Sixty times a year we need the shaft for an undriven rail wheel that carries 8.3 kN and turns with its shaft. Measured from the wheel's middle, the hub reaches 32 mm each way and has a 40 mm bore with a 12 mm keyway for a 50 mm key. Two 6207 bearings (bore 35, width 17 mm) have their inner faces at 55.5 mm on either side, a loose spacer of 35.1 mm bore fills the room between hub and bearing on one side, and fixed covers close both ends at 75.5 mm. A shoulder in each bearing's housing, 72.7 mm from the wheel's middle, stops the outer ring from moving outward, so the shaft needs no nut or ring.

The load is constant in direction while the shaft turns, so every section sees reversed bending. I turn it from 42CrMo4 bar and grind the seats.

A 46 mm shoulder, 23.5 mm long, stands between wheel and bearing on one side and locates both. From there the diameters only fall: 40 mm for the wheel, then 35 mm. Wheel, spacer and bearing therefore all go on from one end. The wheel seat stops 0.5 mm short of the hub's face, so the spacer presses on the hub and not on the step.

The keyway is the section to watch: 4.15 kN x 64 mm = 266 Nm makes 50 MPa there at most. At the step down to 35 mm, 4.15 kN x 32.5 mm = 135 Nm makes 32 MPa. The bearing seats are 0.01 mm over size for a tight fit. The shaft is 147 mm long, which leaves 2 mm to each cover. The keyway is 5 mm deep with round ends.

The part in FreeCAD (millimetres):

```python
"""Idle axle."""

import FreeCAD as App
import Part
from FreeCAD import Vector

RAIL_W = 60
WHEEL_HUB, WHEEL_BORE = 64, 40
PLATE_T = 20
GUIDE_D = 70
GUIDE_PLAY = 0.5
GUIDE_Y = RAIL_W / 2 + GUIDE_PLAY + GUIDE_D / 2
CHEEK_IN = GUIDE_Y - PLATE_T / 2
BEARING_BORE = 35
BEARING_W = 17
AXLE_SHOULDER = 46
AXLE_END = CHEEK_IN + BEARING_W + 1
KEY_W, KEY_H, KEY_LENGTH, KEY_DEPTH = 12, 8, 50, 5  # DIN 6885 A, with the depth of its way in the shaft
K6 = 0.01
X = Vector(1, 0, 0)
Z = Vector(0, 0, 1)


def turn(profile):
    """Revolves a closed profile of (radius, height) about the Z axis."""
    points = [Vector(r, 0, z) for r, z in profile]
    face = Part.Face(Part.makePolygon(points + points[:1]))
    return face.revolve(Vector(0, 0, 0), Z, 360)


def keyway(shaft_d, centre, length):
    """A round-ended way in a shaft along Z, open toward +X."""
    x = shaft_d / 2 - KEY_DEPTH
    r = KEY_W / 2
    low, high = centre - length / 2, centre + length / 2
    a, b = Vector(x, -r, low + r), Vector(x, r, low + r)
    c, d = Vector(x, r, high - r), Vector(x, -r, high - r)
    slot = Part.Wire([
        Part.Arc(a, Vector(x, 0, low), b).toShape(),
        Part.LineSegment(b, c).toShape(),
        Part.Arc(c, Vector(x, 0, high), d).toShape(),
        Part.LineSegment(d, a).toShape(),
    ])
    return Part.Face(slot).extrude(X * KEY_H)


def shaft_profile(start, steps, c=1):
    """Radius and height along a shaft of (diameter, end) steps, each with a lead-in on its outer corner."""
    points, z = [], start
    for k, (d, end) in enumerate(steps):
        before, after = steps[k - 1][0] if k else 0, steps[k + 1][0] if k + 1 < len(steps) else 0
        points += [(d / 2 - c, z), (d / 2, z + c)] if d > before else [(d / 2, z)]
        points += [(d / 2, end - c), (d / 2 - c, end)] if d > after else [(d / 2, end)]
        z = end
    return points


IDLE_AXLE_STEPS = [(BEARING_BORE + K6, -CHEEK_IN), (AXLE_SHOULDER, -WHEEL_HUB / 2), (WHEEL_BORE, WHEEL_HUB / 2 - 0.5), (BEARING_BORE + K6, AXLE_END)]
IDLE_AXLE = shaft_profile(-AXLE_END, IDLE_AXLE_STEPS)


def solid_of(profile):
    return [(0, profile[0][1]), *profile, (0, profile[-1][1])]


def make_idle_axle():
    axle = turn(solid_of(IDLE_AXLE))
    return axle.cut(keyway(WHEEL_BORE, 0, KEY_LENGTH))


result = make_idle_axle()
Part.show(result)
```
